Feet, pallets and rack wheels strike the lower front panels of a factory tow tractor, and a soft pad is to protect each of them, left and right, 240 pads a year. In mm from mid-vehicle at floor level, the panel's flat face spans x = 234 to 598 and z = 25 to 390. Behind it a door ends at x = 228, with a pull bar on its face from 219 to 225. Ahead, a bumper begins at x = 602, tops out at z = 160 and stands 10 proud of the panel. An M5 cap screw, with a head 8.5 across, holds the panel at (572, 70) and must stay within reach of a key.

A flat pad with a plain outline suits EPDM sheet cut on a steel-rule die, a cheap tool for 240 a year. The sheet is 8 mm thick, so the pad stays 2 mm behind the bumper's flank, which should touch first.

It measures 371 × 135 mm. The top lines up with the bumper at z = 160 and the bottom with the panel at 25. Forward it ends 2 mm short of the bumper. Rearward it overhangs the panel by 5 mm, covers most of the gap to the door and stays 4 mm clear of the pull bar.

A 16 mm hole leaves nearly 4 mm round the screw's head. Both faces are alike, so the same pad turns over for the other side.

The model, in CadQuery:

```python
"""Front skirt."""

import cadquery as cq

PANEL_LOW = 25
FRONT_PANEL = (234, 598)
SKIRT_T, SKIRT_TOP, SKIRT_SCREW_X, SKIRT_SCREW_Z = 8, 160, 572, 70


def skirt(x0, x1, screw_x=None):
    pad = (
        cq.Workplane("XZ")
        .moveTo((x0 + x1) / 2, (PANEL_LOW + SKIRT_TOP) / 2)
        .rect(x1 - x0, SKIRT_TOP - PANEL_LOW)
        .extrude(SKIRT_T)
        .edges("|Y")
        .fillet(2)
    )
    if screw_x:
        screw = cq.Workplane("XZ").moveTo(screw_x, SKIRT_SCREW_Z).circle(16 / 2).extrude(SKIRT_T)
        pad = pad.cut(screw)
    return pad


def make_front_skirt():
    return skirt(FRONT_PANEL[0] - 5, FRONT_PANEL[1] + 2, SKIRT_SCREW_X)


result = make_front_skirt()
```
